A small inspection robot runs on two endless tracks over soil, timber, concrete and loose insulation, and spins on the spot to steer. Design the track; 600 a year are needed.

- Two equal wheels, 212.5 mm apart, carry it. One of them, the idler, can be moved 5 mm inward to roll the track on, and 5 mm outward to tension it. Each has 12 teeth, is 6.35 mm wide and has a rim radius of 47.7 mm. The teeth are 6.4 mm long at the root and reach a radius of 52 mm.
- Between the wheels lies a skid, 8 mm wide, with its edges 46.2 mm from the axle line. A 3 mm plate on each side of it ends at 42.5 mm.
- Peak drive torque is 2.5 N m. The track should sit on the wheels with about 27 N in each run.
- There is room for a width of 60 mm and a reach of 60 mm from the axle line.

Grip and shock call for rubber, but rubber alone would stretch off the teeth. I mould natural rubber round two endless polyester tapes, 6 x 0.5 mm, each of which takes 70 N at 1 % stretch. Drive pull is 2.5 / 0.04775 = 52 N; even with the whole 27 N of tension on top, the tapes carry 79 N and stretch under 0.6 %.

The band is 50 mm wide and 2.5 mm thick, with 29 round holes at 25 mm pitch. Each hole is 11 mm, since a tooth's root measures 9 mm corner to corner. The tapes run right beside the holes, as near the narrow rims as they can.

As moulded, the band's inside radius is 46.5 mm. The rims stand 1.2 mm into it, and that makes most of the tension. If the tapes had to follow the whole way, they would stretch 2π x 1.2 / 725 = 1.04 % and pull 146 N. But the rubber between rim and tapes gives about 1 mm under 25 N, which leaves 25 N in each run; drawing the idler out by 0.3 mm makes it 27 N.

Two ribs inside, 2 mm high, straddle wheels and skid and hold the track sideways in a spin. They clear the plates' edges by 2 mm. Chevron cleats outside, 4 mm high, have their middles between the holes and their outer ends rounded.

CAD program (CadQuery, mm):

```python
"""Track."""

import math
import cadquery as cq

SIDES = (-1, 1)
track_w, band_t, inner_r = 50, 2.5, 46.5
teeth, links = 12, 29
track_hole_d = 11
ply_w, ply_t = 6, 0.5  # two endless polyester tapes on the pitch line carry the pull, right beside the holes, just outside the narrow rims
ply_grip = 0.2  # the pins that mould the holes hold the tapes by this much of their edges
ply_x = track_hole_d / 2 - ply_grip + ply_w / 2
guide_x, guide_w, guide_h = 5.8, 2.4, 2  # ribs that straddle wheels and skid, under the debris plates' edges
cleat_h, cleat_round, cleat_lead = 4, 7, 6.5  # a cleat's outline counts from cleat_lead ahead of its hole, which puts its middle 13 ahead
cleat_half = [(12, 8.5), (24.8, -6), (24.8, -9), (22.5, -9), (10.3, 4.7)]
pitch_r = inner_r + band_t / 2
pitch = 2 * math.pi * pitch_r / teeth
axle_y = (links - teeth) * pitch / 4
axle_z = inner_r + band_t + cleat_h
front_phase = -5


def on_track(s):
    """The plane on the band's pitch line, s forward from the top of the front wheel: y along the band, z outward."""
    half = math.pi * pitch_r + 2 * axle_y
    lap, s = divmod(s % (2 * half), half)
    way, a, run = 1 - 2 * lap, min(s / pitch_r, math.pi), max(s - math.pi * pitch_r, 0)
    out = cq.Vector(0, -math.sin(a), math.cos(a)) * way
    return cq.Plane(cq.Vector(0, (run - axle_y) * way, 0) + out * pitch_r, (-1, 0, 0), out)


def place(body, stations):
    """Copies of a body at stations along the pitch line"""
    copies = [body.val().moved(cq.Location(on_track(s))) for s in stations]
    return cq.Workplane(obj=cq.Compound.makeCompound(copies))


def make_loop(outer, inner, width):
    """Endless belt around both axles, between two radii"""
    return (
        cq.Workplane("YZ")
        .slot2D(2 * (axle_y + outer), 2 * outer)
        .slot2D(2 * (axle_y + inner), 2 * inner)
        .extrude(width / 2, both=True)
    )


def make_track_ply():
    """Endless woven tape, moulded into the band"""
    return make_loop(pitch_r + ply_t / 2, pitch_r - ply_t / 2, ply_w)


def make_track():
    """Endless rubber band with chevron cleats, a hole for a tooth between each two, and two guide ribs inside."""
    holes, ply = [math.radians(front_phase) * pitch_r + k * pitch for k in range(links)], make_track_ply()
    crown = (
        cq.Workplane("YZ")
        .slot2D(2 * (axle_y + axle_z), 2 * axle_z)
        .extrude(track_w / 2 + 0.3, both=True)
        .faces("|X")
        .edges()
        .fillet(cleat_round)
    )
    cleat = (
        cq.Workplane("XY", origin=(0, 0, -0.4))
        .polyline([(-u, v) for u, v in cleat_half] + cleat_half[::-1])
        .close()
        .extrude(band_t + cleat_h)
    )
    cleats = place(cleat, [s + cleat_lead for s in holes]).intersect(crown)

    track = make_loop(inner_r + band_t, inner_r, track_w).union(cleats)
    rib = make_loop(inner_r, inner_r - guide_h, guide_w)
    for side in SIDES:
        track = track.union(rib.translate((side * guide_x, 0, 0)))

    hole = (
        cq.Workplane("XY", origin=(0, 0, band_t))
        .circle(track_hole_d / 2)
        .extrude(-(2 * band_t + guide_h))
    )
    track = track.cut(place(hole, holes))
    for side in SIDES:
        track = track.cut(ply.translate((side * ply_x, 0, 0)))
    return track


result = make_track()
```
